The saddle joins guide block, ball nut and table in a linear axis that moves 15 kg with up to 505 N. The datum is the middle of the guide block's top.

The block has M3 threads on 28 x 28 and a ground reference side at y = -20. The screw's axis is at z = 13. The nut's body is 24 mm, 32 long; its flange seats at x = -31 with M4 screws at y = ±13.9, z = 5 and 21, and it must be free to settle before tightening. The table and two strip guides stand at z = 30, on M4 at (±10, ±6.5), 3 mm dowels at x = ±14 and M3 at (±24, ±6). At x = 31 two bumpers at y = ±14, z = 4.5 push with 2.6 kN. Frame walls stand at y = ±20.7 up to z = 6.5, the -y one cut back to 22.2 above z = -3. Make 500 a year.

The nut's flange must be square to the travel, so feet, shoulder and flange face are milled in one set-up, in 6061-T6. The shoulder, 44 long and 2.5 deep, hangs over the block's reference side and squares the whole carriage. It reaches y = -21.5, 0.7 clear of the cut-back wall.

A 24.2 bore gives the nut 0.2 mm to find the screw's line. It would leave a 0.9 mm skin at the bottom, so a slot 10 wide opens it and the saddle stands on two feet.

The block's screws sit low, on 5 mm of metal, in counterbores that break into the bore. They go in before the nut, whose body then passes beside their heads. The bumpers push on the end face low down, close to the guide. Above the bore 4.9 mm remains, enough for dowel holes 3 deep.

The model, in build123d:

```python
"""Saddle."""

import math
from build123d import *

AXIS_Z = 33.5  # the screw's axis, above the frame's underside; 13 above the guide block's top
EDGE, SMALL_EDGE = 0.5, 0.3  # edge breaks and lead-ins
PITCH = {2: 0.4, 3: 0.5, 4: 0.7, 8: 1}
CLEARANCE = {2: 2.4, 3: 3.4, 4: 4.5}
COUNTERBORE = {2: 4.2, 3: 6, 4: 7.5}
DRILL_PAST = 2  # tapping drill beyond the thread
BLIND_THREAD = 8  # depth of the blind threads
DOWEL_D = 3
SADDLE_DOWEL_DEPTH = 3
DOWEL_DRILL, DOWEL_DRILL_PAST = 2.8, 0.5  # before the reamer
RAIL_Z = 6.5  # what the guide's rail lies on, above the frame's underside
NUT_BORE = 24.2  # the nut finds the screw's line before its flange is tightened
NUT_PCD, NUT_SCREW_ANGLE = 32, 30
NUT_SCREWS = [(sy * NUT_PCD / 2 * math.cos(math.radians(NUT_SCREW_ANGLE)), sz * NUT_PCD / 2 * math.sin(math.radians(NUT_SCREW_ANGLE)))
              for sy in (-1, 1) for sz in (-1, 1)]
GUIDE_H = 14
BLOCK_W = 40
BLOCK_SCREW_SPAN = 28
SADDLE_L, SADDLE_W, SADDLE_H, SADDLE_CORNER = 62, 39, 30, 1
SQUARING_L, SQUARING_T, SQUARING_H = 44, 1.5, 2.5  # shoulder that bears on the guide block's ground reference side
BLOCK_SCREW_SEAT = 5  # their heads lie beside the ball nut, below its axis, in counterbores that open into its bore
SADDLE_SLOT_W, SADDLE_SLOT_H = 10, 2.5  # opens the bore downward: the saddle stands on two feet
SADDLE_Z = RAIL_Z + GUIDE_H
NECK_L = 34
NECK_SCREWS = [(sx * 10, sy * 6.5) for sx in (-1, 1) for sy in (-1, 1)]
DOWEL_X = 14
RAMP_SCREW_X = 7
RAMP_SCREW_SPAN = 12
LOW = (Align.CENTER, Align.CENTER, Align.MIN)
HIGH = (Align.CENTER, Align.CENTER, Align.MAX)


def grid(length, width):
    """The four corners of a hole pattern."""
    return [(sx * length / 2, sy * width / 2) for sx in (-1, 1) for sy in (-1, 1)]


def mirrored(half):
    """A whole outline from its right half."""
    return half + [(-a, b) for a, b in reversed(half)]


def facing(way, at):
    """A place on a face whose outward normal is that way."""
    turn = {"+X": (0, 90, 0), "-X": (0, -90, 0), "+Y": (-90, 0, 0), "-Y": (90, 0, 0), "+Z": (0, 0, 0), "-Z": (180, 0, 0)}[way]
    return Location(at, turn)


def tapped_hole(thread, depth=BLIND_THREAD, past=DRILL_PAST):
    """The room of a blind thread and its tapping drill, from z = 0 down."""
    with BuildPart(mode=Mode.PRIVATE) as hole:
        Cylinder(thread / 2, depth, align=HIGH)
        Cylinder((thread - PITCH[thread]) / 2, depth + past, align=HIGH)
    return hole.part


def seat(diameter, depth, lead_in=EDGE):
    """The room of a bore with its lead-in, from z = 0 down."""
    with BuildPart(mode=Mode.PRIVATE) as bore:
        Cylinder(diameter / 2, depth, align=HIGH)
        Cone(diameter / 2, diameter / 2 + lead_in, lead_in, align=HIGH)
    return bore.part


def dowel_hole(depth):
    """The room of a blind reamed hole and its drill, from z = 0 down."""
    with BuildPart(mode=Mode.PRIVATE) as hole:
        add(seat(DOWEL_D, depth, SMALL_EDGE))
        Cylinder(DOWEL_DRILL / 2, depth + DOWEL_DRILL_PAST, align=HIGH)
    return hole.part


def saddle_outline():
    """The saddle from above (x, y); it widens on the -y side, over its shoulder."""
    end, side = SADDLE_L / 2, SADDLE_W / 2
    return mirrored([(SQUARING_L / 2, -BLOCK_W / 2 - SQUARING_T), (end, SADDLE_CORNER - side), (end, side - SADDLE_CORNER), (end - SADDLE_CORNER, side)])


axis = AXIS_Z - SADDLE_Z
with BuildPart() as saddle:
    with BuildSketch():
        Polygon(*saddle_outline(), align=None)
    extrude(amount=SADDLE_H)
    with Locations((0, -BLOCK_W / 2, 0)):
        Box(SQUARING_L, SQUARING_T, SQUARING_H, align=(Align.CENTER, Align.MAX, Align.MAX))
    chamfer(saddle.edges().group_by(Axis.Z)[0].sort_by(Axis.Y)[-1], SMALL_EDGE)
    Box(SADDLE_L, SADDLE_SLOT_W, SADDLE_SLOT_H, align=LOW, mode=Mode.SUBTRACT)
    with Locations(facing("-X", (-SADDLE_L / 2, 0, axis))):
        add(seat(NUT_BORE, SADDLE_L, SMALL_EDGE), mode=Mode.SUBTRACT)
    with Locations(*[facing("-X", (-SADDLE_L / 2, y, axis + z)) for y, z in NUT_SCREWS]):
        add(tapped_hole(4), mode=Mode.SUBTRACT)
    with Locations((0, 0, SADDLE_H)):
        with Locations(*grid(BLOCK_SCREW_SPAN, BLOCK_SCREW_SPAN)):
            CounterBoreHole(CLEARANCE[3] / 2, COUNTERBORE[3] / 2, SADDLE_H - BLOCK_SCREW_SEAT)
        with Locations(*NECK_SCREWS):
            Hole(4 / 2, SADDLE_H - axis)
        with Locations(*grid(NECK_L + 2 * RAMP_SCREW_X, RAMP_SCREW_SPAN)):
            Hole(3 / 2, SADDLE_H - axis)
        with Locations((-DOWEL_X, 0), (DOWEL_X, 0)):
            add(dowel_hole(SADDLE_DOWEL_DEPTH), mode=Mode.SUBTRACT)

result = saddle.part
```
